Air at 1.5 l/s leaves a robot vacuum's dust box upward through this filter, which must keep dust from the fan, cost no more than 80 Pa when clean and survive rinsing. It is glued under a ribbed frame with 17 cm² open, inside a skirt that is 73.2 mm wide and 42.2 mm long, with rear corners of 33.6 mm radius; from the skirt inward, a flat border of 3.5 mm surrounds the panes. One goes into each of 200,000 machines a year.

Pressure loss decides the material. Through 17 cm² the air flows at 1.5/0.0017 = 882 l/m²s. An open polyester fleece that passes 3,000 l/m²s at 200 Pa loses 882/3,000 x 200 = 59 Pa, within the 80 allowed. A denser felt would catch finer dust but overrun that limit. Polyester also stands rinsing.

The piece is flat and 1 mm thick, so one stroke of a die cuts it from the roll. It measures 72.2 x 41.2 mm and follows the skirt's outline with about 0.5 mm to spare, so it drops in without folding. That leaves 3 mm on the border for glue, all the way round. The dirty side faces down, and dust can fall back into the box when the fan stops.

The model, in CadQuery:

```python
"""Filter."""

import math

import cadquery as cq

U_CENTRE = -4.5
BIN_HALF = 39
BIN_REAR = -40.5
BIN_FRONT = 6.5
FILTER_T = 1
FILTER_INSET = 2.9


def bin_outline(inset):
    """The dust box's outline, moved inward by the inset: a U with its round end at the rear (-y), and a short flat in the middle of that end."""
    half, front, radius = BIN_HALF - inset, BIN_FRONT - inset, U_CENTRE - BIN_REAR - inset
    flat = half - radius
    rear = BIN_REAR + inset
    mid = radius * math.sqrt(0.5)
    return (
        cq.Workplane("XY")
        .moveTo(half, U_CENTRE)
        .lineTo(half, front)
        .lineTo(-half, front)
        .lineTo(-half, U_CENTRE)
        .threePointArc((-flat - mid, U_CENTRE - mid), (-flat, rear))
        .lineTo(flat, rear)
        .threePointArc((flat + mid, U_CENTRE - mid), (half, U_CENTRE))
        .close()
    )


felt = (
    bin_outline(FILTER_INSET)
    .extrude(FILTER_T)
    .edges("|Z and >Y")
    .fillet(max(3 - FILTER_INSET, 1))
)

result = felt
```
